Please design the latching floor of an SFP module cage. Datum: x back from the mouth, y from the centre line, z = 0.45 at the module's underside.

The module's post is a triangle in plan, 2.65 mm wide and 2.6 mm long. Its flat side faces the mouth at x = 2.5, and it reaches down to z = −0.2. It must push past, lock, and hold 90 N outward. A sill at x = 3.1 to 3.9 limits downward movement to z = −0.7.

The cage's side walls have outer faces at y = ±7.25. Catches 1.6 mm wide stand 0.3 mm out of them at x = 21 and 31, from z = 2.1 to 3.9, with their free ends up. Steps in the walls at x = 33.2 locate the floor, and a band pushes it back from x = 10.6. Board legs with 1.6 mm shoulders come down in the walls at x = 11.6, 21.6, 31.6 (+y) and 16.6, 26.6 (−y). Fixed soles fill the mouth beyond y = ±3.05 as far as x = 10.3. Yearly need: 200,000.

The latch has to spring on every insertion, so the whole floor is hard 301 stainless, 0.2 mm thick, stamped and later nickel plated. Its bends have 0.8 mm inside radius, four thicknesses, to avoid cracks. The floor lies 0.1 mm below the module's plane, so those bends can't catch the module.

A 5.1 mm tongue runs forward from x = 17. It rises by 0.8 mm to a crest near the mouth, then turns down as a lead-in. The post must push it down about 1.3 mm, with roughly 1 N. The triangular hole's front edge is at x = 2.3, 0.2 mm ahead of the post. Beside the hole (5.1 − 3.44) × 0.2 = 0.33 mm² remains, so 90 N gives about 270 MPa.

Side flaps snap over the catches through windows 2.1 × 2.05 mm, and give flat areas for spot welds, which carry the pull. Five slots, 2 mm long, clear the legs. The straight rear edge meets the wall steps and so places the hole.

The model, in FreeCAD:

```python
"""Cage floor."""

from math import cos, tan

import FreeCAD as App
import Part
from FreeCAD import Vector

CAGE_W = 14
CAGE_T = 0.25
UNDER_Z = 0.2
SOLE_Z = UNDER_Z + CAGE_T
LEGS = {1: (11.6, 21.6, 31.6, 41.6), -1: (16.6, 26.6, 36.6, 46.6)}
SHOULDER_W = 1.6
FLOOR_T, FLOOR_R, FLOOR_DROP = 0.2, 0.8, 0.1  # the floor lies below the mouth's soles, so that its bends can't catch a module
FLOOR_Z = SOLE_Z - FLOOR_DROP - FLOOR_T
FLAP_X, FLAP_Z = (10.6, 33.2), 4.5
CATCH_X = (21, 31)
CATCH_Z = 3
CATCH_W = 1.6
CATCH_L = 1.8
TONGUE_W, TONGUE_GAP, TONGUE_ROOT, TONGUE_CREST, TONGUE_RISE = 5.1, 0.5, 16, 1.2, 0.8
LATCH_X, LATCH_SIZE = 2.3, 3.3  # takes the SFP module's post of 2.65 x 2.6, 2.5 behind the mouth


def formed(path, thickness, radius, width):
    """A strip of sheet whose middle follows the path, with round bends of that inside radius."""
    runs = [(end - start).normalize() for start, end in zip(path, path[1:])]
    middle_radius = radius + thickness / 2
    edges, starts, ends = [], [], []
    for h in (thickness / 2, -thickness / 2):
        offsets = [width.cross(run).normalize() * h for run in runs]
        point = path[0] + offsets[0]
        starts.append(point)
        for i, corner in enumerate(path[1:-1]):
            before, after = runs[i], runs[i + 1]
            angle = before.getAngle(after)
            setback = middle_radius * tan(angle / 2)
            inward = (after - before).normalize()
            centre = corner + inward * (middle_radius / cos(angle / 2))
            bend_start = corner - before * setback + offsets[i]
            bend_end = corner + after * setback + offsets[i + 1]
            bend_middle = centre - inward * (bend_start - centre).Length
            edges.append(Part.LineSegment(point, bend_start).toShape())
            edges.append(Part.Arc(bend_start, bend_middle, bend_end).toShape())
            point = bend_end
        ends.append(path[-1] + offsets[-1])
        edges.append(Part.LineSegment(point, ends[-1]).toShape())
    edges.append(Part.LineSegment(*starts).toShape())
    edges.append(Part.LineSegment(*ends).toShape())
    return Part.Face(Part.Wire(Part.sortEdges(edges)[0])).extrude(width)


def edges_along(shape, axis):
    """The straight edges of the shape that run parallel to the axis."""
    return [e for e in shape.Edges if abs(e.tangentAt(e.FirstParameter).dot(axis)) > 0.999]


t, r = FLOOR_T, FLOOR_R
z, flap, slit = FLOOR_Z + t / 2, CAGE_W / 2 + CAGE_T + t / 2, TONGUE_W / 2 + TONGUE_GAP
path = [(-flap, FLAP_Z), (-flap, z), (flap, z), (flap, FLAP_Z)]
floor = formed(
    [Vector(FLAP_X[0], py, pz) for py, pz in path],
    t, r, Vector(FLAP_X[1] - FLAP_X[0], 0, 0),
)
opening = Part.makeBox(
    2 * (TONGUE_ROOT + 0.5), 2 * slit, t, Vector(-TONGUE_ROOT - 0.5, -slit, FLOOR_Z)
)
slits = []
for y in (slit - TONGUE_GAP / 2, TONGUE_GAP / 2 - slit):
    length = 1 - TONGUE_GAP / 2
    slits.append(Part.makeBox(length, TONGUE_GAP, t, Vector(TONGUE_ROOT, y - TONGUE_GAP / 2, FLOOR_Z)))
    slits.append(Part.makeCylinder(TONGUE_GAP / 2, t, Vector(TONGUE_ROOT + length, y, FLOOR_Z)))
floor = floor.cut(opening.multiFuse(slits))

# Latch tongue: it rises toward the mouth, and its lip leads the module's post in
path = [(TONGUE_ROOT + 1, z), (TONGUE_ROOT, z), (TONGUE_CREST, z + TONGUE_RISE), (0.15, z)]
tongue = formed(
    [Vector(px, TONGUE_W / 2, pz) for px, pz in path],
    t, r, Vector(0, -TONGUE_W, 0),
)
latch = Part.Face(Part.makePolygon([
    Vector(LATCH_X, -LATCH_SIZE / 2 - 0.2, 0),
    Vector(LATCH_X + LATCH_SIZE + 0.3, 0, 0),
    Vector(LATCH_X, LATCH_SIZE / 2 + 0.2, 0),
    Vector(LATCH_X, -LATCH_SIZE / 2 - 0.2, 0),
])).extrude(Vector(0, 0, FLAP_Z))
latch = latch.makeFillet(0.2, edges_along(latch, Vector(0, 0, 1)))
floor = floor.fuse(tongue).cut(latch)

# Windows for the catches, and slots through the bends for the legs
window_w, window_l = CATCH_W + 0.5, CATCH_L + 0.25
for x in CATCH_X:
    window = Part.makeBox(
        window_w, 2 * CAGE_W, window_l,
        Vector(x - window_w / 2, -CAGE_W, CATCH_Z - 0.1 - window_l / 2),
    )
    floor = floor.cut(window.makeFillet(0.15, edges_along(window, Vector(0, 1, 0))))
slot_w, slot_h = SHOULDER_W + 0.4, 2 * (r + 0.4)
for side in LEGS:
    for x in LEGS[side]:
        if x < FLAP_X[1]:
            corner = Vector(x - slot_w / 2, side * flap - slot_h / 2, z - slot_h / 2)
            floor = floor.cut(Part.makeBox(slot_w, slot_h, slot_h, corner))

result = floor.removeSplitter()
Part.show(result)
```
